On each arm of a tow-bar fork a small post holds one end of the closing spring. The arm is a 17 mm steel tube with a 1.5 mm wall, and the spring's end must be held 21 mm from the tube's axis, so that a handle can slide beneath the spring. The spring ends in a full loop of 1.5 mm wire, 9.7 mm inside, which pulls across the post with up to 57 N and must not jump off when the fork snaps shut. Two go on every bar, 6,000 a year, and they stand in the weather.

An open hook could let the loop jump off, so the post is a straight peg with a closed eye. The loop is threaded through and pinched shut.

It is 6 mm S355 rod, 32 mm long, cut, chamfered at both ends, cross-drilled and tumbled. The peg passes through a hole in the near wall and stands on the far wall, 6.5 mm beyond the tube's axis. That sets its height and lean before it is welded. It can still turn in the hole, so a 2.5 mm rod through the eye is held along the tube while the peg is tacked. The 0.5 mm chamfer lets the foot settle into the tube's curve.

The eye is 3 mm: the loop's curve through 6 mm of rod needs about 2.5 mm. It leaves 3 mm of steel above. Against the weather the peg is powder-coated with its arm after welding; a coat of 0.1 mm still leaves the eye 2.8 mm. At the tube's surface the spring bends the peg with 57 N × 12.5 mm / 21 mm³ = 34 MPa.

The model, in CadQuery:

```python
"""Hook. The arm's axis passes through its origin."""

import cadquery as cq

EDGE = 0.5
HOOK_D = 6
HOOK_L = 32
HOOK_FOOT = 6.5
EYE_D, EYE_AT = 3, 27.5  # the eye holds the spring's closed loop captive, above the stowed shaft's path

hook = (
    cq.Workplane("XY")
    .workplane(offset=-HOOK_FOOT)
    .circle(HOOK_D / 2)
    .extrude(HOOK_L)
    .edges("%CIRCLE")
    .chamfer(EDGE)
)
eye = (
    cq.Workplane("YZ")
    .center(0, EYE_AT - HOOK_FOOT)
    .circle(EYE_D / 2)
    .extrude(HOOK_D, both=True)
)

result = hook.cut(eye)
```
